- Holds the inner end of a patrol robot's rear suspension arm on its welded steel frame.
- Datum: the arm's pivot axis, which runs across the robot.
- The pin is 12 mm. A bush flange 20 mm across turns against the lug's side.
- Two square tubes, 25.4 mm with 2.5 mm corners, run parallel to the axis. Their rear faces stand 26.3 mm ahead of it. One tube's middle is level with the axis, the other's 155.9 mm above.
- A second lug, 113.7 mm further out, shares the pin, so both bores must line up.
- Worst load: a kerb pushes the pin down with 4.8 kN.
- The lower tube must not be twisted by it.
- Outdoors, wet, salted paths. 120 a year.

The pin stands 39 mm behind the lower tube's middle, so 4.8 kN would twist that tube with 187 N m. I let the lug span both tubes: the twist becomes a push and a pull of 187 / 0.156 = 1.2 kN, which they take in bending.

It is one flat piece of 6.35 mm mild steel, laser-cut and welded along its straight front edge. The pin bears on it with 4,800 / (12 × 6.35) = 63 MPa, where S235 yields at 235. The edge covers the lower tube's whole height and ends 10 mm above the upper tube's middle, just short of its rounded corner.

Round the hole the plate reaches 14 to 15 mm from the axis, so the 20 mm flange runs fully on metal. The back edge slopes in to 12 mm at the top, where little force is left. The rear corners are rounded to 12 mm. Welding pulls the plate, so the 12 mm bore is reamed afterwards, in line with the second lug. A hole laser-cut at 12 mm would leave the reamer nothing to cut, so the laser cuts it at 11 mm, as the program draws it, which leaves 0.5 mm all round. After welding it is drilled to 11.8 mm in line with the second lug, then reamed to 12 mm. I ask the second lug's designer for an 11 mm hole too, so that each tool trues both bores in one pass.

CAD program (build123d, mm):

```python
"""Inner arm lug. Spans both rear cross tubes, so that the arm's pull doesn't twist the lower one.

Drawn lying flat: the pivot axis is z, x points to the robot's tail and y points up."""

from build123d import *

HIGH = (Align.CENTER, Align.CENTER, Align.MAX)
FENDER_Z1 = 344
TUBE = 25.4
PLATE = 6.35
DECK_Z = FENDER_Z1
RAIL_Z = DECK_Z - TUBE / 2
BAY_X = 103
CROSS_Z = (150, RAIL_Z - TUBE)
STRUT_FOOT = 20
PIN_D = 12
PIN_HOLE = PIN_D - 1  # as the laser cuts it; drilled and reamed to PIN_D after welding, in line with the second lug
ARM_PIVOT = (142, 150)


def holes(diameter, places, z, depth):
    """Holes that go down from height z at (x, y), or down from a Location."""
    with Locations(*(p * Pos(0, 0, z) if isinstance(p, Location) else (*p, z) for p in places)):
        Cylinder(diameter / 2, depth, align=HIGH, mode=Mode.SUBTRACT)


face, top = BAY_X + TUBE / 2 - ARM_PIVOT[0], CROSS_Z[1] + STRUT_FOOT / 2 - ARM_PIVOT[1]
with BuildPart() as part:
    with BuildSketch() as outline:
        Polygon((face, -14), (15, -14), (15, 14), (face + 12, top), (face, top), align=None)
        fillet(outline.vertices().group_by(Axis.X)[-1], 12)
    extrude(amount=PLATE)
    holes(PIN_HOLE, [(0, 0)], PLATE, PLATE)

result = part.part
```
